In a robot's wrist, a bevel pinion runs in a cartridge that is screwed into a cast neck. Tolerances add up, so the distance from pinion to mating gear has to be corrected at assembly. This part does that.

- It lies between the cartridge's flange, 102 mm in diameter, and the floor of a 106 mm recess.
- The cartridge's spigot, 71.95 mm in diameter, passes through it.
- Four M6 screws on an 88 mm circle, at 45° to the main axes, clamp the joint.
- Correction needed: 0.3 to 0.7 mm, nominally 0.5.
- The bevel pair has a 1:1 ratio and a 20° pressure angle; its backlash is to be about 0.1 mm.
- The thickness must not change with time or grease.
- 3,000 are fitted a year.

A solid metal washer keeps its thickness under the screws, where a soft packing would creep. Shim strip is rolled to close thickness, so the part needs no grinding. It is laser-cut from stainless 304, which does not rust in store or in the joint.

The nominal piece is 0.5 mm thick, and the fitter picks from 0.3 to 0.7. For a 1:1 bevel pair, moving the pinion by 0.1 mm changes the backlash by 2 × 0.1 × tan 20° × sin 45° = 0.05 mm, so steps of a tenth are fine enough.

The outline is a full ring, 102 mm outside, like the flange above it. It supports the flange all round and drops into the recess with 2 mm to spare. The 72.5 mm bore clears the spigot. The four holes are 6.6 mm and leave at least 3.7 mm of metal to either edge, so the ring can be handled without tearing.

The part in OpenSCAD (millimetres):

```openscad
// Neck shim.

$fn = 192;

CLEARANCE = 6.6;  // M6
SHIM = 0.5;
NECK_BOLTS = [88, 4, 45];  // circle, count, first angle
NECK_SHIM = [102, 72.5];  // outside and bore diameters
eps = 1;

module pierce(d, thickness) {
    translate([0, 0, -eps])
        cylinder(d = d, h = thickness + 2 * eps);
}

module bolt_ring(bolts) {
    for (k = [0 : bolts[1] - 1])
        rotate([0, 0, bolts[2] + 360 * k / bolts[1]])
            translate([bolts[0] / 2, 0, 0])
                children();
}

difference() {
    cylinder(d = NECK_SHIM[0], h = SHIM);
    pierce(NECK_SHIM[1], SHIM);
    bolt_ring(NECK_BOLTS)
        pierce(CLEARANCE, SHIM);
}
```
